Design the bracket that holds a side thruster's cradle off the hull of an underwater vehicle. Take the middle of a hull rail as datum, with x along the hull, y across and z outward. The rail offers two edges 6.6 mm apart at z = 0, beyond which the hull falls away as a 170 mm cylinder, and M6 threads at x = ±13. The cradle's flat back lies at y = 13.5 and takes M4 screws at x = ±13, z = 65. Two clamp bands 12.7 mm wide pass behind the cradle at x = ±28. The thruster's axis runs along x at y = 40.5, z = 78.5. A knock there gives 92 N toward -y and 38 N outward. It lives in sea water; 50 are made a year.

Two flat faces at right angles make an L, so one bend in 3 mm sheet is enough. Stainless 316 needs no coating that a clamp could scratch through.

The arm is 40 mm wide because the bands leave only 43.3 mm between them. The knock gives 33 x 38 + 77 x 92 = 8,300 N·mm where the foot enters the bend. With a section modulus of 40 x 3² / 6 = 60 mm³ that is about 140 MPa, under the 205 MPa yield of annealed sheet. The rail holes leave only 26.8 mm of width; unclamped, that section would see about 215 MPa, so the foot relies on the screws' grip there and needs a load test.

The foot reaches 9 mm past the rail's middle, and the web stands 85 mm high, 20 mm beyond the cradle's screws. The rail holes' edges lie about 4 mm from the start of the 3 mm bend and would be drawn oval in bending, so they are drilled afterwards.

The model, in FreeCAD:

```python
"""Thruster arm."""

import math

import FreeCAD as App
import Part
from FreeCAD import Vector

CLEAR = {2: 2.2, 2.5: 2.9, 3: 3.4, 4: 4.5, 5: 5.5, 6: 6.6}
RAIL_PITCH = 26
RAIL_HOLES = (-RAIL_PITCH / 2, RAIL_PITCH / 2)
BRACKET_T, BRACKET_R = 3, 3  # sheet and its inside bend radius
SADDLE_W = 40
THRUSTER_UP = 40.5
ARM_HEEL, ARM_REACH, ARM_SCREW = 9, 85, 65
BODY_D = 48


def bent_section(centre_line, thickness, radius):
    """The section of a sheet bent up square, from the corners of its centre line and the inside radius."""
    (heel, level), (web, _), (_, top) = centre_line
    half = thickness / 2
    bend_y, bend_z = web - half - radius, level + half + radius
    outer = radius + thickness

    def on_bend(r):
        return Vector(0, bend_y + r * math.sqrt(0.5), bend_z - r * math.sqrt(0.5))

    p1 = Vector(0, heel, level - half)
    p2 = Vector(0, bend_y, level - half)
    p3 = Vector(0, web + half, bend_z)
    p4 = Vector(0, web + half, top)
    p5 = Vector(0, web - half, top)
    p6 = Vector(0, web - half, bend_z)
    p7 = Vector(0, bend_y, level + half)
    p8 = Vector(0, heel, level + half)
    curves = [
        Part.LineSegment(p1, p2),
        Part.Arc(p2, on_bend(outer), p3),
        Part.LineSegment(p3, p4),
        Part.LineSegment(p4, p5),
        Part.LineSegment(p5, p6),
        Part.Arc(p6, on_bend(radius), p7),
        Part.LineSegment(p7, p8),
        Part.LineSegment(p8, p1),
    ]
    return Part.Face(Part.Wire([c.toShape() for c in curves]))


_floor = BODY_D / 2 + BRACKET_T / 2
ARM_WEB = THRUSTER_UP - _floor - BRACKET_T
ARM_LINE = [(-ARM_HEEL, BRACKET_T / 2), (ARM_WEB, BRACKET_T / 2), (ARM_WEB, ARM_REACH)]

section = bent_section(ARM_LINE, BRACKET_T, BRACKET_R)
arm = section.translated(Vector(-SADDLE_W / 2, 0, 0)).extrude(Vector(SADDLE_W, 0, 0))
for x in RAIL_HOLES:
    arm = arm.cut(Part.makeCylinder(CLEAR[6] / 2, 3 * BRACKET_T, Vector(x, 0, -BRACKET_T)))
    arm = arm.cut(
        Part.makeCylinder(
            CLEAR[4] / 2, 2 * BRACKET_T, Vector(x, ARM_WEB - BRACKET_T, ARM_SCREW), Vector(0, 1, 0)
        )
    )

result = arm
Part.show(result)
```
